The neck stands on a robot's mast and holds the fixed spindle round which the camera head pans. Heights are from the mast plate's top.

- Mast plate: 160 mm square, 70 mm bore, four 6.6 mm holes on a 95 mm circle for screws from below.
- Spindle: foot at 18, flange 42 mm across and 7 thick. It has four M4 threads at 45° and two 5 mm dowels on the sideways axis, all on a 34 mm circle. Its screws come from below.
- A 20 mm cable connector sits under the spindle, on the axis.
- The turning hub round the spindle is 48 mm across from 26 upward and 68 mm from 50. The turning head's floor begins at 55.
- The head weighs about 10 kg and sees 3 g jolts.
- Rain and hose water must be kept off the hub's seal, which points down at 26.
- 100 a year.

Everything here lies round one axis, so the neck is turned from 6061 bar, from both ends. It is a cup, 116 mm outside with a 6 mm wall. The wall rises to 53, 2 mm under the turning floor, and so shields the hub and its seal. Water that still gets in leaves through two 3 mm holes at the level of the cup's floor, one at the front and one at the rear. The rear one alone is too few on a slope. From it to the far edge of the 40 mm seal is 52 + 20 = 72 mm, and the seal lies 6 mm over the floor. With that hole alone and the robot 5° nose down, water stands 72 x tan 5° = 6.3 mm deep there and wets the seal. With both holes, a sideways slope is the worst: the seal's edge lies 20 mm downhill of them, and at 15° water stands 20 x tan 15° = 5.4 mm deep there, just short of the seal.

A 2 mm pilot, 69.94 mm across, centres the neck in the mast plate. The outer floor is 20 mm thick, enough for four blind M6 threads 13 mm deep.

In the middle a 10 mm web carries the spindle. Reamed holes for the two dowels locate it, so the flange's recess is left 0.1 mm clear all round. The recess lies 2 mm lower than the cup's floor and can't drain, so the flange is bedded on a film of non-setting sealant, which keeps water out of the screw and dowel holes and off the connector. Under the web a 60 mm recess gives room for the spindle's screws, and a 20 mm bore takes the connector.

The part in build123d (millimetres):

```python
"""Neck. The origin lies where the pan and tilt axes cross, so the mast plate's top is at z = -146; x runs sideways and +y to the robot's rear."""

import math
from build123d import *

ADD = Mode.ADD
CUT = Mode.SUBTRACT


def circle(d, count, start=0):
    return [(d / 2 * math.cos(math.radians(start + 360 * k / count)), d / 2 * math.sin(math.radians(start + 360 * k / count))) for k in range(count)]


TILT_Z = 1136
PITCH = {2: 0.4, 3: 0.5, 4: 0.7, 5: 0.8, 6: 1, 8: 1.25}
CLEAR = {2: 2.4, 3: 3.4, 4: 4.5, 5: 5.5, 6: 6.6, 8: 9}
LEAD_IN = 0.5
SLIP = {4: 4.02, 5: 5.02}  # stock oversize reamers, for the hole in which a pressed dowel slides
ARM_SCREWS = circle(34, 4, 45)
ARM_DOWELS = circle(34, 2, 90)
SPINDLE_FLANGE = 42
GEAR_L = 16
GEAR_Z = 49
MAST_TOP = 970
TOP_PLATE_T = 20
NECK_SCREWS = circle(95, 4)
HEAD_NECK_D, NECK_WALL, NECK_Z = 116, 6, (MAST_TOP + TOP_PLATE_T - TILT_Z, -93)
CASE_Z = (-91, 62)
HEAD_FLOOR_T = 8
HEAD_FLOOR_Z = CASE_Z[0] + HEAD_FLOOR_T
WHEEL_FACE = 10
DRIVE_BASE = 15
PAN_WHEEL_Z = HEAD_FLOOR_Z + DRIVE_BASE
PAN_Z = PAN_WHEEL_Z + WHEEL_FACE / 2 - GEAR_L - GEAR_Z
PLANES = {"x": Plane.YZ, "y": Plane.XZ, "z": Plane.XY}
WAYS = {"x": Vector(1, 0, 0), "y": Vector(0, 1, 0), "z": Vector(0, 0, 1)}


def point(axis, spot, level):
    return PLANES[axis].from_local_coords(tuple(spot[:2])) + WAYS[axis] * level


def outline(points):
    """A sketch through corners (u, v); a third figure is the corner's radius, or its chamfer if negative."""
    at, runs = [Vector(*p[:2]) for p in points], []
    for k, p in enumerate(points):
        size = p[2] if len(p) > 2 else 0
        back, on = (at[k - 1] - at[k]).normalized(), (at[(k + 1) % len(at)] - at[k]).normalized()
        half = math.radians(back.get_angle(on)) / 2
        leg = size / math.tan(half) if size > 0 else -size
        crown = at[k] + (back + on).normalized() * (size / math.sin(half) - size) if size > 0 else None
        runs.append((at[k] + back * leg, crown, at[k] + on * leg))
    with BuildSketch() as sketch:
        with BuildLine():
            for (start, crown, end), after in zip(runs, runs[1:] + runs[:1]):
                if crown is not None:
                    ThreePointArc(start, crown, end)
                elif (end - start).length > 1e-6:
                    Line(start, end)
                if (after[0] - end).length > 1e-6:
                    Line(end, after[0])
        make_face()
    return sketch.sketch


def seats(axis, spots, level, side=1):
    """Places on a face, with z pointing out of it."""
    return [Plane(point(axis, s, level), x_dir=PLANES[axis].x_dir, z_dir=WAYS[axis] * side).location for s in spots]


def rod(axis, d, start, end, spots=((0, 0),), mode=ADD):
    with Locations(*seats(axis, spots, (start + end) / 2)):
        Cylinder(d / 2, abs(end - start), mode=mode)


def hole(axis, d, start, end, spots=((0, 0),)):
    rod(axis, d, start, end, spots, CUT)


def sink(axis, d, wide, level, side, spots=((0, 0),)):
    """A 90 degree countersink or lead-in at the mouth of a hole."""
    with Locations(*seats(axis, spots, level, -side)):
        Cone(wide / 2, d / 2, (wide - d) / 2, align=(Align.CENTER, Align.CENTER, Align.MIN), mode=CUT)


def seat(axis, d, start, end, spots=((0, 0),)):
    """A fitted bore with a lead-in at its start."""
    hole(axis, d, start, end, spots)
    sink(axis, d, d + 2 * LEAD_IN, start, 1 if start > end else -1, spots)


def tapped(axis, d, start, end, spots):
    """A blind thread, drilled three pitches deeper."""
    hole(axis, d, start, end, spots)
    hole(axis, d - PITCH[d], start, end + math.copysign(3 * PITCH[d], end - start), spots)


def turned(profile, mode=ADD):
    """An outline (radius, z) revolved about z."""
    revolve(Plane.XZ.location * outline(profile), Axis.Z, mode=mode)


# The spindle's flange lies clear in its recess, and the two dowels locate it
(low, top), room, recess = NECK_Z, HEAD_NECK_D / 2 - NECK_WALL, SPINDLE_FLANGE / 2 + 0.1
with BuildPart() as neck:
    turned([(30, low - 2), (34.97, low - 2, -LEAD_IN), (34.97, low), (HEAD_NECK_D / 2, low, -0.5), (HEAD_NECK_D / 2, top, -1), (room, top, -0.5), (room, PAN_Z + 2), (recess, PAN_Z + 2, -LEAD_IN),
            (recess, PAN_Z), (10, PAN_Z), (10, PAN_Z - 10), (30, PAN_Z - 10)])
    hole("z", CLEAR[4], PAN_Z - 10, PAN_Z, ARM_SCREWS)
    seat("z", SLIP[5], PAN_Z, PAN_Z - 10, [(y, x) for x, y in ARM_DOWELS])
    tapped("z", 6, low, low + 13, NECK_SCREWS)
    hole("y", 3, -HEAD_NECK_D, HEAD_NECK_D, [(0, PAN_Z + 3.6)])  # drains the room outside the pan seal, through the front and the rear wall

result = neck.part
```
